- Outer cheek of a hose reel on a washer cart; it also carries the crank grip.
- Datum: the reel's axis, angles anticlockwise seen from outside.
- Inside it stands a drum tube, 130 mm outside. Outside it lies a round plate of 144 mm, through which a 36 mm bush spigot passes on the axis.
- Three M6 tie rods at 58.5 mm radius: 90, 210 and 330 degrees.
- Hose, 18 mm, in a 23 mm guard: it comes from outside and passes in at a shallow slant near 96 mm radius, between about 172 and 244 degrees. Least bend radius 65 mm.
- Wound hose reaches about 137 mm radius.
- Grip mounting: a flat 15 mm wide at 177 mm radius, with an M8 pin at 26 degrees and M5 screws 6 degrees either side.
- A fixed tube passes 225 mm below the axis.
- Wet, outdoors. 200 a year.

Thin sheet has to stay stiff at 177 mm radius, where the user pushes. Shape does that: a flat middle, a cone rising 50 mm between 78 and 166 mm radius, a flat ring, and a 9 mm turned rim. The cone also leads the hose back onto the drum. At 191 mm outside radius it clears the fixed tube by 34 mm.

It is spun from 2 mm DC01, a soft steel that takes the 4 mm bends, over a former that costs far less than press tools. Powder coat follows.

The ring between cone and rim leaves 18 mm of true flat, of which the grip mounting needs 15. Its holes are 5.5 and 8.5 mm.

The hose crosses the sheet on a slant, so a round hole would kink it. It gets a curved slot 29 mm wide along 72 degrees, cut after spinning so that it keeps its shape. That leaves 3 mm each side of the guard for an edge trim. The middle hole is 37 mm and clears the bush.

CAD program (FreeCAD, mm):

```python
"""Front flange."""

from math import atan2, cos, radians, sin, tan

import FreeCAD as App
import Part
from FreeCAD import Vector

DISH_T, DISH_FLAT, DISH_CONE, DISH_R, DISH_DEPTH, DISH_LIP, DISH_BEND = 2, 78, 166, 191, 50, 9, 4
BUSH_D = 36
TIE_R, TIE_ANGLES, SLOT_R, SLOT_W, SLOT_ANGLES = 58.5, (90, 210, 330), 96, 29, (172, 244)
GRIP_R = 177
GRIP_ANGLE = 26
GRIP_SPREAD = 6


def polar(r, angle):
    return Vector(r * cos(radians(angle)), r * sin(radians(angle)), 0)


def drill(places, z, size, depth):
    """Drills that go down from the height z."""
    return [Part.makeCylinder(size / 2, depth, p + Vector(0, 0, z - depth)) for p in places]


def dish_profile():
    """The flange's section, from the middle to the rim."""
    bore = BUSH_D / 2 + 0.5
    miter = DISH_T * tan(atan2(DISH_DEPTH, DISH_CONE - DISH_FLAT) / 2)
    # corners of the hollow face and of the back, each with its bend radius
    hollow = [
        ((DISH_FLAT, 0), DISH_BEND),
        ((DISH_CONE, DISH_DEPTH), DISH_BEND),
        ((DISH_R - DISH_T, DISH_DEPTH), DISH_BEND),
    ]
    back = [
        ((DISH_R, DISH_DEPTH - DISH_T), DISH_BEND + DISH_T),
        ((DISH_CONE + miter, DISH_DEPTH - DISH_T), DISH_BEND - DISH_T),
        ((DISH_FLAT + miter, -DISH_T), DISH_BEND + DISH_T),
    ]
    corners = [
        ((bore, 0), 0),
        *hollow,
        ((DISH_R - DISH_T, DISH_DEPTH + DISH_LIP), 0),
        ((DISH_R, DISH_DEPTH + DISH_LIP), 0),
        *back,
        ((bore, -DISH_T), 0),
    ]
    points = [Vector(x, 0, z) for (x, z), _ in corners]
    edges = []
    last = points[0]
    for i in range(1, len(points)):
        p, r = points[i], corners[i][1]
        if r == 0:
            edges.append(Part.LineSegment(last, p).toShape())
            last = p
            continue
        # the bend's arc touches both sides of the corner
        to_prev = (points[i - 1] - p).normalize()
        to_next = (points[i + 1] - p).normalize()
        half = to_prev.getAngle(to_next) / 2
        inward = (to_prev + to_next).normalize()
        arc_start = p + to_prev * (r / tan(half))
        arc_middle = p + inward * (r / sin(half) - r)
        arc_end = p + to_next * (r / tan(half))
        edges.append(Part.LineSegment(last, arc_start).toShape())
        edges.append(Part.Arc(arc_start, arc_middle, arc_end).toShape())
        last = arc_end
    edges.append(Part.LineSegment(last, points[0]).toShape())
    return Part.Face(Part.Wire(edges))


def make_rear_flange():
    dish = dish_profile().revolve(Vector(0, 0, 0), Vector(0, 0, 1), 360)
    tie_rods = drill([polar(TIE_R, a) for a in TIE_ANGLES], 1, 6.6, 4)
    return dish.cut(tie_rods)


def hose_slot(width=SLOT_W):
    start, end = SLOT_ANGLES
    middle = (start + end) / 2
    inner, outer = SLOT_R - width / 2, SLOT_R + width / 2
    end_tip = polar(SLOT_R, end) + polar(width / 2, end + 90)
    start_tip = polar(SLOT_R, start) + polar(width / 2, start - 90)
    arcs = [
        Part.Arc(polar(outer, start), polar(outer, middle), polar(outer, end)),
        Part.Arc(polar(outer, end), end_tip, polar(inner, end)),
        Part.Arc(polar(inner, end), polar(inner, middle), polar(inner, start)),
        Part.Arc(polar(inner, start), start_tip, polar(outer, start)),
    ]
    return Part.Face(Part.Wire([a.toShape() for a in arcs]))


GRIP_PLACES = [polar(GRIP_R, GRIP_ANGLE + a) for a in (-GRIP_SPREAD, 0, GRIP_SPREAD)]
grip_screws = drill(GRIP_PLACES[::2], DISH_DEPTH, 5.5, 3)
grip_pin = drill(GRIP_PLACES[1:2], DISH_DEPTH, 8.5, 3)

slot = hose_slot().translated(Vector(0, 0, -DISH_DEPTH)).extrude(Vector(0, 0, 2 * DISH_DEPTH))

result = make_rear_flange().cut([slot, *grip_screws, *grip_pin])
Part.show(result)
```
